When a surge cartridge's varistor overheats, this lever must pull its connection open, change a window from green to red and press an alarm switch. Datum: middle of the cartridge's foot, y up, z forward. The lever turns 28° downward about a 3.2 mm pin at y = 6, z = 5, free from x = −0.5 to 6.4. A copper link, 0.8 mm thick and 6 mm wide, lies at x = −0.3 to 0.5 and y = −7 to 4.5, with a 1.5 mm hole at y = −0.5, z = 33; it is soldered to the varistor's 4 mm square tab at y = 4, z = 33. The solder melts at 138 °C. A spring, 5.6 mm across, pushes down at x = 2.9, y = 6, z = 19 with 17 N, and with 5.5 N after the trip. The open link needs 10 mm of air to the tab. The window, 10.5 × 4.5 mm, is at y = 16.5 in the front wall, whose inside is at z = 42.8; a red ledge lies behind it at x = −5.75 to −0.5, z = 37.5. The switch, at x = 2.4, y = −25.3, z = 13, needs 1.6 N; it lies outside a 4 mm wide notch in the case, at x = 1.4 to 5.4 and up to z = 24. The case is 42.6 mm high inside. 6,000 a year.

One moulding does all three jobs, so opening the link, the flag and the alarm can't get out of step. It works beside solder melting at 138 °C, where polycarbonate would be near softening; glass-filled PBT stays stiff.

The plate is 1.4 mm thick. The spring acts 14 mm from the pivot and the link 28 mm, so the solder holds 17 × 14 / 28 = 8.5 N. A spigot inside the spring keeps it from buckling. After 28° the link stands 10 mm from the tab, and a hood beside the link has wiped through the arc and covers the tab.

The green flag, 11.1 × 6 mm, fills the window until it swings about 18 mm down and bares the red ledge. A finger then meets the switch. It slides back across the button as it presses, so with friction of 0.3, which acts 31.3 mm from the pivot, it pushes with about 5.5 × 12.4 / (9 + 0.3 × 31.3) = 3.7 N, still over twice the 1.6 N. A heel stops the lever on the cartridge's foot 4° later if no switch is there.

The part in FreeCAD (millimetres):

```python
"""Indicator lever. Carries the link, the green flag, and a hood that wipes through the arc and shuts over the varistor's tab.

Once it has tripped, its finger presses the alarm switch; its heel stops it 4 degrees further on if no switch is there."""

import math
import FreeCAD as App
import Part
from FreeCAD import Vector

DRAFT = 0.5
ROOT = 0.4
PLAY, TIGHT = 0.25, 0.04  # running fits and pressed seats in the mouldings
PEG_D = 2.4
ARRESTER_BAY = 22
BLADE = (1, 8, 8)
ALARM_BOARD_Y = -29.6
ALARM_SWITCH_Z = 35
CARTRIDGE_WALL = 1.2
FLAG = (10.5, 4.5)
FLAG_Y = 16.5
FLAG_Z = 40
TAB_Z = 33
SOLDER_LINK_T = 0.8
SOLDER_LINK_SPAN = (-7, 4.5)
LINK_PEG_Y = -0.5
INDICATOR_X, INDICATOR_T, INDICATOR_PIVOT, INDICATOR_PIN, INDICATOR_TRIP, PIN_FORK_X = 2.9, 1.4, (6, 5), 3.2, 28, 6.4
FINGER_D = 3
HEEL_Y = -3
INDICATOR_OVERRUN = 4
TRIP_SPRING, TRIP_SPRING_Z, SPIGOT_L, LINK_PEG = (0.7, 5.6, 12), 19, 5, 1.5  # the spring's wire, outside and fitted length
SWITCH_H = 4.3
X, Y, Z = Vector(1, 0, 0), Vector(0, 1, 0), Vector(0, 0, 1)


def span(x0, x1, y0, y1):
    """The corners of a rectangle between two pairs of limits."""
    (x0, x1), (y0, y1) = sorted((x0, x1)), sorted((y0, y1))
    return [(x0, y0), (x1, y0), (x1, y1), (x0, y1)]


def turned(point, angle, about=(0, 0)):
    """A point (y, z), given from a pivot, after a turn about that pivot."""
    c, s = math.cos(math.radians(angle)), math.sin(math.radians(angle))
    return about[0] + point[0] * c - point[1] * s, about[1] + point[0] * s + point[1] * c


def drafted(outline, depth, x=0):
    """A prism on a counterclockwise outline (y, z) at x, with the mould's draft. A negative depth goes towards -x."""
    inset = abs(depth) * math.tan(math.radians(DRAFT))
    root = [Vector(x, *p) for p in outline]
    end = []
    for i, corner in enumerate(root):
        n0 = X.cross((corner - root[i - 1]).normalize())
        n1 = X.cross((root[(i + 1) % len(root)] - corner).normalize())
        end.append(corner + (n0 + n1) * (inset / (1 + n0.dot(n1))) + X * depth)
    loops = [root, end] + [[root[i - 1], root[i], end[i], end[i - 1]] for i in range(len(root))]
    faces = [Part.Face(Part.makePolygon(loop + loop[:1])) for loop in loops]
    return Part.makeSolid(Part.makeShell(faces))


def pocket(outline, depth, x=0):
    """The core of a room in a moulding: it rounds the room's corners and the roots of its walls."""
    blank = drafted(outline, depth + 2, x)
    core, deeper = [blank.common(Part.makeBox(length + 1, 100, 100, Vector(x - 1, -50, -50))).Solids[0] for length in (depth, depth + 1)]
    core = core.makeFillet(ROOT, [e for e in core.Edges if e.CenterOfMass.x > x + depth - 0.01])
    deeper = deeper.makeFillet(ROOT + 0.1, [e for e in deeper.Edges if e.BoundBox.XLength > depth / 2])
    return core.common(deeper)


def centred(wide, high, x=0, y=0):
    return span(x - wide / 2, x + wide / 2, y - high / 2, y + high / 2)


def drafted_pin(d, length):
    """A pin from its root at the origin along +x, with the mould's draft."""
    pin = Part.makeCone(d / 2, d / 2 - length * math.tan(math.radians(DRAFT)), length)
    pin.Placement = App.Placement(Vector(), App.Rotation(Vector(1, 1, 1), 120))
    return pin


def before_trip(y, z, angle):
    """Where a point of the lever that has turned so far lies while the solder holds."""
    return turned((y - INDICATOR_PIVOT[0], z - INDICATOR_PIVOT[1]), -angle, INDICATOR_PIVOT)


(y, z), wall, under, lip = INDICATOR_PIVOT, CARTRIDGE_WALL, FLAG_Z - CARTRIDGE_WALL, SOLDER_LINK_SPAN[1] + PLAY
hood = [(lip, TAB_Z + 4), (lip, TAB_Z - 4), (FLAG_Y + 2, TAB_Z - 7.5), (FLAG_Y + 4, TAB_Z - 4), (FLAG_Y + 4, TAB_Z + 1), (FLAG_Y - 4, TAB_Z + 4)]
room = [(lip + wall, TAB_Z + 3), (lip + wall, TAB_Z - 3), (FLAG_Y + 1.5, TAB_Z - 6), (FLAG_Y + 3, TAB_Z - 3.5), (FLAG_Y + 3, TAB_Z), (FLAG_Y - 4.5, TAB_Z + 3)]
finger = before_trip(ALARM_BOARD_Y + SWITCH_H + FINGER_D / 2, ALARM_SWITCH_Z + 1 - ARRESTER_BAY, INDICATOR_TRIP)
heel = before_trip(HEEL_Y, wall + FINGER_D / 2, INDICATOR_TRIP + INDICATOR_OVERRUN)
plate = [(y + 2, z + 1), (y, TRIP_SPRING_Z - 4), (y, TRIP_SPRING_Z + 5), *hood[2:5], (FLAG_Y + 2, under + 0.5), (y, under + 0.5), (LINK_PEG_Y - 2, TAB_Z + 2.5),
         (finger[0], finger[1] + 1), (finger[0], finger[1] - 1), (LINK_PEG_Y - 1, TAB_Z - 7),
         (1, z + 5), (heel[0], heel[1] + 1), (heel[0], heel[1] - 1), (y, z - 2)]
flag, pad = span(FLAG_Y - 3, FLAG_Y + 3, under, FLAG_Z), centred(wall, TRIP_SPRING[1], y - wall / 2, TRIP_SPRING_Z)

parts = []
for outline, ahead, behind in ((plate, INDICATOR_T / 2, INDICATOR_T / 2), (flag, FLAG[0] / 2 + 0.3 - INDICATOR_X, FLAG[0] / 2 + 0.3 + INDICATOR_X), (pad, 2.3, 2.3)):
    parts.append(drafted(outline, ahead, INDICATOR_X))
    parts.append(drafted(outline, -behind, INDICATOR_X))
parts.append(drafted(hood, -(INDICATOR_X + 0.1), INDICATOR_X))

for place in (finger, heel):
    pin = drafted_pin(FINGER_D, INDICATOR_T / 2)
    parts.append(pin.translated(Vector(INDICATOR_X, *place)))
    parts.append(pin.rotated(Vector(), Y, 180).translated(Vector(INDICATOR_X, *place)))

hub = Vector(INDICATOR_X, y, z)
parts.append(drafted_pin(INDICATOR_PIN + 3, PIN_FORK_X - PLAY - INDICATOR_X).translated(hub))
parts.append(drafted_pin(INDICATOR_PIN + 3, INDICATOR_X + PLAY).rotated(Vector(), Y, 180).translated(hub))
bore = Part.makeCylinder((INDICATOR_PIN + PLAY) / 2, 10, hub - X * 5, X)

link_peg = Vector(INDICATOR_X, LINK_PEG_Y, TAB_Z)
parts.append(drafted_pin(LINK_PEG + 3 * TIGHT, INDICATOR_X + SOLDER_LINK_T - BLADE[0] / 2).rotated(Vector(), Y, 180).translated(link_peg))
parts.append(drafted_pin(PEG_D, INDICATOR_X - BLADE[0] / 2).rotated(Vector(), Y, 180).translated(link_peg))

# keeps the spring from buckling
parts.append(drafted_pin(PEG_D, SPIGOT_L).rotated(Vector(), Z, 90).translated(Vector(INDICATOR_X, y - wall / 2, TRIP_SPRING_Z)))

lever = parts[0].multiFuse(parts[1:]).removeSplitter()
lever = lever.cut(pocket(room, INDICATOR_X + 0.1 - INDICATOR_T / 2, -0.1))
lever = lever.cut(bore)

result = lever.removeSplitter()
Part.show(result)
```
